This is the base plate of a robot arm's turning head. It joins a vertical shaft to two upright side plates.

Take the shaft's axis as datum, with x forward. The shaft's flange is 44 mm across, with a central spigot 17.98 mm in diameter and 12 mm high, four M4 threads on a 17 mm radius at 45° to its 5 mm dowel, and that dowel on the same radius. The head must stand 33.5° round from the dowel: one way on right arms, the other way on left arms.

The side plates' inner faces are 67 mm apart. Each has M5 clearance holes at x = ±20, and at x = ±37 a round hole and a slot for 5 mm dowels that are pressed into this plate, all 6 mm above the flange. A cable mast with an M4 stud stands at x = 40 on the centre line.

A jerk at the hand puts up to 65 N m on the joint. Make 24 a year, half for each side, ideally from one drawing.

One drawing for both arms is possible if the plate works either way up. Turned over about its x axis, a pattern clocked at +33.5° becomes one at -33.5°, while the mast's thread stays in front. So every hole in the face goes right through, and the edge holes lie at mid-thickness.

The plate is 90 x 67 x 12 mm, milled from 6061-T6. Twelve millimetres leaves 3.5 mm beside each M5 thread in the edges and matches the spigot's height. The 90 mm length takes the outer dowels at ±37 mm.

The 18 mm bore centres the plate on the spigot. The flange's dowel only has to set the angle, so it gets a slot 6 mm long that points at the axis. A round hole there would fight the spigot over small errors in distance.

The edge holes are drilled in a jig, since they face two other directions.

The model, in FreeCAD:

```python
"""Turret floor. Clocked for the right arm; turned over, it serves the left."""

import math
import FreeCAD as App
import Part
from FreeCAD import Vector

PITCH = {2.5: 0.45, 2.85: 0.635, 3: 0.5, 3.5: 0.794, 4: 0.7, 5: 0.8, 6: 1, 8: 1.25, 12: 1, 16: 1, 20: 1}  # 2.85 is #4-40, 3.5 is #6-32
CORE = {2.5: 2.05, 2.85: 2.25, 3: 2.5, 3.5: 2.7, 4: 3.3, 5: 4.2, 6: 5, 8: 6.8}
CLEAR = {2.5: 2.9, 3: 3.4, 4: 4.5, 5: 5.5, 6: 6.6, 8: 9}
LEAD = 0.4  # lead-in of bores and shaft ends
SLIP = 0.02  # play of a dowel across its slot
DOWEL_D, DOWEL_SLOT = 5, 6  # a dowel beside another dowel, a pilot or a shaft stands in a slot of that length, which takes up the scatter of their distance
F6001 = (12, 28, 8, 30.5, 1.5)
HEAD_PILOT = 18
HEAD_CIRCLE = 17
FLOOR_T = 12
FLOOR_HALF = 45
FLOOR_SCREW = 20
FLOOR_DOWEL = 37
SWEEP, INWARD = 133, 33  # degrees that the arm swings about the shaft in all, and inward of straight ahead
CLOCKING = SWEEP / 2 - INWARD  # angle of the flange's dowel from x, on a right arm
DRUM_T = 16
HUB_T = 22
SHIM = 1
ELBOW_DRUM_Y = HUB_T / 2 + SHIM + F6001[4] + DRUM_T / 2
SIDE_IN = ELBOW_DRUM_Y + DRUM_T / 2 + 2 * F6001[4] + SHIM
MAST_X = 40
Y = Vector(0, 1, 0)
Z = Vector(0, 0, 1)


def polar(r, angle, z=0):
    return Vector(r * math.cos(math.radians(angle)), r * math.sin(math.radians(angle)), z)


def hole(spots, d, depth, way=Z, point=False):
    """Holes that go in against way; point: they end in the drill's cone."""
    tools = []
    for p in spots:
        tools.append(Part.makeCylinder(d / 2, depth, p, -way))
        if point:
            tools.append(Part.makeCone(d / 2, 0, d / 2 / math.tan(math.radians(59)), p - way * depth, -way))
    return tools


def tapped(spots, d, depth, way=Z):
    """Blind threads, drilled three pitches deeper."""
    return hole(spots, d, depth, way) + hole(spots, CORE[d], depth + 3 * PITCH[d], way, point=True)


def lead_in(spot, d, way=Z):
    return Part.makeCone(d / 2 + LEAD, d / 2 - LEAD, 2 * LEAD, spot, -way)


def seat(d, z0, z1):
    """A through bore with a lead-in at both ends."""
    low, high = Vector(0, 0, z0), Vector(0, 0, z1)
    return hole([high], d, z1 - z0) + [lead_in(high, d), lead_in(low, d, -Z)]


def dowel_slot(at, depth, turn=0):
    """For a dowel that only clocks the piece; the slot lies at that angle to x."""
    r = (DOWEL_D + SLIP) / 2
    c = DOWEL_SLOT / 2 - r
    wire = Part.Wire([
        Part.LineSegment(Vector(-c, -r, 0), Vector(c, -r, 0)).toShape(),
        Part.Arc(Vector(c, -r, 0), Vector(c + r, 0, 0), Vector(c, r, 0)).toShape(),
        Part.LineSegment(Vector(c, r, 0), Vector(-c, r, 0)).toShape(),
        Part.Arc(Vector(-c, r, 0), Vector(-c - r, 0, 0), Vector(-c, -r, 0)).toShape(),
    ])
    slot = Part.Face(wire).extrude(Z * -depth)
    slot.Placement = App.Placement(at, App.Rotation(Z, turn))
    return slot


def on_head(angles, turn=0):
    return [polar(HEAD_CIRCLE, angle + turn, FLOOR_T) for angle in angles]


HEAD_DOWEL = [0]
FLOOR_SCREWS = (45, 135, 225, 315)

part = Part.makeBox(2 * FLOOR_HALF, 2 * SIDE_IN, FLOOR_T, Vector(-FLOOR_HALF, -SIDE_IN, 0))
cuts = seat(HEAD_PILOT, 0, FLOOR_T)
cuts += hole(on_head(FLOOR_SCREWS, CLOCKING), CLEAR[4], FLOOR_T)
cuts += [dowel_slot(p, FLOOR_T, CLOCKING) for p in on_head(HEAD_DOWEL, CLOCKING)]
cuts += hole([Vector(MAST_X, 0, FLOOR_T)], 4, FLOOR_T)
for s in (-1, 1):
    cuts += tapped([Vector(x, s * SIDE_IN, FLOOR_T / 2) for x in (-FLOOR_SCREW, FLOOR_SCREW)], 5, 10, Y * s)
    cuts += hole([Vector(x, s * SIDE_IN, FLOOR_T / 2) for x in (-FLOOR_DOWEL, FLOOR_DOWEL)], DOWEL_D, 14, Y * s, point=True)

result = part.cut(cuts)
Part.show(result)
```
